The vehicle's column ends in four upright tubes, 12 mm across, standing at (±47, ±47) from its axis with M5 threads in their ends. This part closes the column and takes the overhead tether. A hoist holds an M8 eye bolt on the axis, and two safety lines hold M6 eye bolts at (±42, 0). All three have a 20 mm collar and a 13 mm thread. When the rig catches the vehicle it pulls straight up with 1 kN, in the worst case all on the middle eye. An antenna ends 17 mm below the tubes' top. The vehicle flies, so every gram counts. It stays indoors, and one is made a year.

A 1 kN pull in the middle of a plate held at its corners is a bending problem. I use 6061 plate, 6 mm thick and 110 mm square, which just covers the tubes.

Two windows of 68 x 26 mm save about 55 g. They leave a 36 mm wide strip across the middle, and the three eyes sit along it. At the M8 hole 28 mm of width remains: 1,000 × 94/4 = 23.5 N m on 168 mm³ is about 140 MPa, roughly half of what 6061-T6 yields at.

The eye holes are tapped through the plate. The 13 mm threads reach 7 mm below it, enough for a plain jam nut and still 10 mm clear of the antenna. All holes run straight through, so it is milled in the vise, faced off and painted.

The model, in build123d:

```python
"""Top cap. Closes the column and takes the tether eyes. Origin: the middle of its underside."""

from build123d import *

CLEAR = {2.5: 2.9, 3: 3.4, 4: 4.5, 5: 5.5, 6: 6.6}  # ISO 273 medium
RAIL_X = 47
PLATE_T = 6
CAP_W, CAP_CORNER, CAP_WINDOW, CAP_WINDOW_Y = 110, 8, (68, 26), 31
EYE_X = 42
DOWN = (Align.CENTER, Align.CENTER, Align.MAX)
CUT = Mode.SUBTRACT


def grid(size, z=0, centre=(0, 0)):
    return [Vector(centre[0] + i * size[0] / 2, centre[1] + j * size[1] / 2, z) for i in (-1, 1) for j in (-1, 1)]


def bore(places, d, depth):
    with Locations(*places):
        Cylinder(d / 2, depth, align=DOWN, mode=CUT)


RAIL_SPOTS = grid((2 * RAIL_X, 2 * RAIL_X))
EYE_SPOTS = [Vector(s * EYE_X, 0) for s in (-1, 1)]

with BuildPart() as cap:
    with BuildSketch():
        RectangleRounded(CAP_W, CAP_W, CAP_CORNER)
        with Locations((0, -CAP_WINDOW_Y), (0, CAP_WINDOW_Y)):
            RectangleRounded(*CAP_WINDOW, CAP_CORNER, mode=CUT)
    extrude(amount=PLATE_T)
    top = Vector(0, 0, PLATE_T)
    bore([p + top for p in RAIL_SPOTS], CLEAR[5], PLATE_T)
    bore([p + top for p in EYE_SPOTS], 6, PLATE_T)  # tapped M6
    bore([top], 8, PLATE_T)  # tapped M8

result = cap.part
```
